Inside a laser cutting head a lens travels in a chamber that must stay free of dust and let no stray light out, yet open to the front when the lens is changed; 200 covers a year are needed. From the middle of the chamber's opening, which is 78 mm wide and 126 mm high, a rebate of 86 x 134 mm, 2 mm deep and well rounded at its corners, holds a foam gasket 3 mm thick; M3 threads lie 39 mm to each side and 69 mm up and down, the head's face is 90 mm wide, and the flange of a window drawer begins 75 mm up. The chamber is not under pressure, and the head can be stopped at 35.5 m/s².

With the rebate cut in the head, the cover can be a flat plate: laser-cut from 4 mm 6061, with nothing to mill. It meets the head's face all round and presses the 3 mm gasket to the rebate's 2 mm, so the screws cannot crush the foam. Metal on metal outside the gasket also keeps stray light in the chamber, and aluminium does not burn where that light falls.

It is 90 mm wide, flush with the head, and 149.7 mm high. The upper edge stops 0.3 mm below the drawer's flange, so that the drawer can be pulled without touching the cover.

Four 3.4 mm holes lie in the corners, where the rounding of the rebate leaves solid metal for the threads; no screw pierces the gasket. Four M3 are ample: the plate weighs about 0.15 kg and pulls with 5 N in the hardest stop. The corners have a 3 mm radius.

The part in FreeCAD (millimetres):

```python
"""Optics cover. The origin is the tip of the head's nozzle, with z up and y to the front; the middle of the chamber's opening lies at (0, 45, 245)."""

import FreeCAD as App
import Part
from FreeCAD import Vector

FRONT = Vector(0, 1, 0)
CLEARANCE = 3.4  # M3

HEAD_W = 90
ENTRY_BLOCK_Z = 320
CHAMBER_Z0 = 182
CHAMBER_Z1 = 308
OPTICS_COVER_T = 4
OPTICS_COVER_SCREW_LENGTH = 10
OPTICS_COVER_SCREWS = [Vector(x, HEAD_W / 2 + OPTICS_COVER_T, z) for x in (-78 / 2, 78 / 2) for z in (CHAMBER_Z0 - 6, CHAMBER_Z1 + 6)]

z0 = CHAMBER_Z0 - 12
z1 = ENTRY_BLOCK_Z - 0.3
cover = Part.makeBox(HEAD_W, OPTICS_COVER_T, z1 - z0, Vector(-HEAD_W / 2, HEAD_W / 2, z0))
corners = [e for e in cover.Edges if e.BoundBox.YLength > OPTICS_COVER_T / 2]
cover = cover.makeFillet(3, corners)

# Clearance holes for a row of screws
holes = [Part.makeCylinder(CLEARANCE / 2, OPTICS_COVER_SCREW_LENGTH, point, -FRONT) for point in OPTICS_COVER_SCREWS]
cover = cover.cut(holes)

result = cover
Part.show(result)
```
